On the nose of a quadcopter, a 75 g camera, 58 mm wide and 21 deep, stands on a shelf 1.6 mm thick and 46 wide. A 14 mm strap round the camera and under the shelf holds it down; the strap's centre is 2.5 mm behind the camera's middle, and there the shelf narrows to 39 mm. The shelf has two 4 mm holes, 12 mm either side of the centre, in line with the camera's middle. Rotor vibration at about 70 Hz must be softened, and the camera must not creep forward or back out of the strap. Outdoor use; 500 a year.

The strap only pulls down, so something else has to stop the camera sliding. I make a cradle in EPDM, which is soft and lasts outdoors, pressed in a shut mould. The camera stands on 5 mm of rubber between two lips, 3 mm thick and 3 high, before and behind it. A chamfer on the lips guides it in. The sides are open, as the camera is wider than the cradle.

Solid rubber this thick would be stiff under 75 g, so four pockets of 6 × 15 mm, 3 deep, leave ribs 3 mm wide between them. That is still far too stiff for 70 Hz. The camera rests on about 860 mm² of rubber, of which the pockets leave 500 in the upper 3 mm; even a soft EPDM of 1.5 MPa then gives 180 N/mm, so straight on the shelf the camera would bounce at about 250 Hz, only vibration above 350 Hz would be softened, and the rotors' 70 Hz would come through in full. Softer rubber wouldn't help there, as the strap would still tie the camera to the shelf.

So the cradle stands on a separate tray, with the strap round the tray and not the shelf. I ask the shelf's designer for it: FR4, 1.6 mm thick, 82 wide and 27 deep, with the shelf's two 4 mm holes, and on each side a slot of 11.5 × 15 mm for the strap, with 39 mm between the slots. Four captive rubber dampers of 1 N/mm each, 8 mm high, carry it on the shelf. They stand 36 mm either side of the centre, 9 mm before and behind the camera's middle, clear of the camera and the strap. The shelf has to be 82 mm wide there too, with holes for them, and the tray goes on before the craft's arms, which reach over its rear corners. Camera, cradle, tray and strap weigh about 90 g, which bounces on 4 N/mm at about 34 Hz and lets about 30% of the 70 Hz through; how well it does so needs a test. The pockets stay, as rubber that gives more keeps the strap taut.

Notches 15 mm wide in both sides follow the tray's slots and clear the strap. Two 4 mm studs place the cradle in the tray's holes; at 1.5 mm long they stay inside its thickness.

The model, in build123d:

```python
"""Camera pad. A rubber cradle: its lips keep the camera from sliding out of the strap. z = 0 on its tray, which four soft dampers carry on the shelf, y = 0 under the camera's middle."""

from build123d import *

NOSE_Y, NOSE_W = -87, 46
NOTCHED_W, STRAP_PLAY = 39, 1  # the tray between the slots for the camera's strap
LEAD_IN = 0.3
CAMERA_W = 58
CAMERA_D = 21
CAMERA_PAD_T, CAMERA_STRAP_W, CAMERA_STRAP_Y = 5, 14, -71
LIP_T, LIP_H = 3, 3  # the pad's lips, before and behind the camera
PAD_POCKET, PAD_POCKETS = (6, 15, 3), 4  # they soften it
PAD_STUD_X, PAD_STUD_D, PAD_STUD_L = 12, 4, 1.5  # its two studs in the tray
CAMERA_Y = NOSE_Y + LIP_T
UP = (Align.CENTER, Align.CENTER, Align.MIN)
DOWN = (Align.CENTER, Align.CENTER, Align.MAX)


def rims(part, z, d):
    """The round edges of diameter d at height z."""
    return [e for e in part.edges().filter_by(GeomType.CIRCLE) if abs(e.arc_center.Z - z) < 1e-4 and abs(2 * e.radius - d) < 1e-4]


with BuildPart() as pad:
    with BuildSketch():
        RectangleRounded(NOSE_W, CAMERA_D + 2 * LIP_T, 1.5)
        with Locations(*[(side * NOSE_W / 2, CAMERA_STRAP_Y - CAMERA_Y - CAMERA_D / 2) for side in (-1, 1)]):
            RectangleRounded(NOSE_W - NOTCHED_W, CAMERA_STRAP_W + STRAP_PLAY, 0.5, mode=Mode.SUBTRACT)
    extrude(amount=CAMERA_PAD_T + LIP_H)
    with Locations((0, 0, CAMERA_PAD_T)):
        Box(CAMERA_W, CAMERA_D, LIP_H, align=UP, mode=Mode.SUBTRACT)
    chamfer([e for e in pad.edges().group_by(Axis.Z)[-1] if abs(abs(e.center().Y) - CAMERA_D / 2) < 0.01], 0.8)
    with BuildSketch(Plane.XY.offset(CAMERA_PAD_T)):
        with GridLocations(PAD_POCKET[0] + LIP_T, 0, PAD_POCKETS, 1):
            RectangleRounded(*PAD_POCKET[:2], 1)
    extrude(amount=-PAD_POCKET[2], mode=Mode.SUBTRACT)
    with Locations((PAD_STUD_X, 0), (-PAD_STUD_X, 0)):
        Cylinder(PAD_STUD_D / 2, PAD_STUD_L, align=DOWN)
    chamfer(rims(pad, -PAD_STUD_L, PAD_STUD_D), LEAD_IN)

result = pad.part
```
